- Lets a charging plug yield when the vehicle moves, then brings it back to centre. 100 a year.
- Datum: pivot axis on the plate's rear face; y up, z forward.
- It rocks ±7.5° and turns ±6° on a spherical bearing, 22 outside and 7 wide, whose centre is at z = 5.
- Four sprung pins push forward on its rear, 36 mm from the axis at 45° to the vertical. Their tips have 8 mm radius. Lower pair 196 N each, upper pair 62 N each; stops end their push after 0.2 mm.
- A plug holder bolts on at z = 10 with three M5 screws from behind: (±39, 12) and (0, 28).
- A fixed 8 mm pin at (0, -39) may end the turn.
- Behind the plate, the fixed base ends at z = -6 in a cap 90 mm across.
- Three sensors read 6 x 3 mm magnets, 40 mm from the axis, at both sides and the top.
- Load: 8 kg, 90 mm ahead of the pivot.
- Room: 110 mm across. Greased and sealed.

The pins slide in and out of their seats under load for years, so the plate needs a hard surface that doesn't rust. It is turned from 420 stainless, machined, hardened, then ground for the bearing.

Each pin rests in a 140° cone, 2.7 mm deep. Any turn makes the tips climb the flanks, and the springs drive the plate back. The payload asks 8 x 9.81 x 0.09 = 7.1 Nm; the lower pair holds 2 x 196 x 0.0255 = 10 Nm. The upper pins meet their stops after 0.2 mm, so any droop ends at about 0.5°.

The plate is 96 mm across and 10 thick. The bearing enters from the front and stops on a 1.5 mm lip, which puts its centre at mid-thickness. A notch 16.2 mm wide round the 8 mm pin allows 39 x tan 6° = 4.1 mm each way, and so ends the turn at 6°.

The M5 screws are countersunk in the rear face to pass the parts behind. Blind pockets take the magnets.

The model, in CadQuery:

```python
"""Cam plate. Its rear face, the brief's z = 0, lies at z = 44 here."""

import math
import cadquery as cq

CLEARANCE = {3: 3.4, 4: 4.5, 5: 5.5, 6: 6.6, 8: 9, 10: 11}
TIGHT = 0.02
BEARING_FIT = 0.01
CAM_D = 96
CAM_PLATE_Z = (44, 54)
CAM_R = 36
CAM_DEPTH = 2.7
CAM_ANGLE = 140
PIVOT_Z = 49
SENSOR_R = 40
ROLL_PIN = (8, 30)
ROLL_PIN_R = 39
ROLL_GIVE = 6
SENSOR_ANGLES = (0, 90, 180)


def polar(radius, angle):
    return (radius * math.cos(math.radians(angle)), radius * math.sin(math.radians(angle)))


SADDLE_SCREWS = ((-39, 12), (39, 12), (0, 28))
SADDLE_M = 5
NOTCH_W = ROLL_PIN[0] + 2 * ROLL_PIN_R * math.tan(math.radians(ROLL_GIVE))
ROLL_NOTCH = (NOTCH_W, 12, 4.2)  # a pin of the base stands in it, and ends the plate's turn
SPHERICAL_SEAT = (22 - TIGHT - BEARING_FIT, PIVOT_Z - 3.5)  # seat of a GE12 bearing
CAM_PLATE_PROFILE = [
    (9.8, CAM_PLATE_Z[0]),
    (CAM_D / 2, CAM_PLATE_Z[0]),
    (CAM_D / 2, CAM_PLATE_Z[1]),
    (SPHERICAL_SEAT[0] / 2, CAM_PLATE_Z[1]),
    (SPHERICAL_SEAT[0] / 2, SPHERICAL_SEAT[1]),
    (9.8, SPHERICAL_SEAT[1]),
]

thickness = CAM_PLATE_Z[1] - CAM_PLATE_Z[0]
rear = (0, 0, CAM_PLATE_Z[0])

plate = cq.Workplane("XZ").polyline(CAM_PLATE_PROFILE).close().revolve(360, (0, 0), (0, 1))

# conical seats for the followers
cone = cq.Solid.makeCone(CAM_DEPTH * math.tan(math.radians(CAM_ANGLE / 2)), 0, CAM_DEPTH)
seats = (
    cq.Workplane("XY", origin=rear)
    .pushPoints([polar(CAM_R, 45 + 90 * k) for k in range(4)])
    .eachpoint(lambda loc: cone.moved(loc), True)
)
plate = plate.cut(seats)

# roll notch
notch = (
    cq.Workplane("XY", origin=(0, -ROLL_PIN_R, CAM_PLATE_Z[0]))
    .rect(ROLL_NOTCH[0], ROLL_NOTCH[1])
    .extrude(thickness)
    .edges("|Z")
    .fillet(ROLL_NOTCH[2])
)
plate = plate.cut(notch)

# saddle screws, countersunk from the rear; y runs downwards on this plane
rear_plane = cq.Plane(origin=rear, xDir=(1, 0, 0), normal=(0, 0, -1))
plate = (
    plate.copyWorkplane(cq.Workplane(rear_plane))
    .pushPoints([(x, -y) for x, y in SADDLE_SCREWS])
    .cskHole(CLEARANCE[SADDLE_M], round(2.24 * SADDLE_M + 0.2, 1), 90)
)

# magnets: one over the pivot and one to each side of it: tilt, lean and turn each read differently
magnets = (
    cq.Workplane("XY", origin=rear)
    .pushPoints([polar(SENSOR_R, a) for a in SENSOR_ANGLES])
    .circle(6.1 / 2)
    .extrude(3)
)
plate = plate.cut(magnets)

result = plate
```
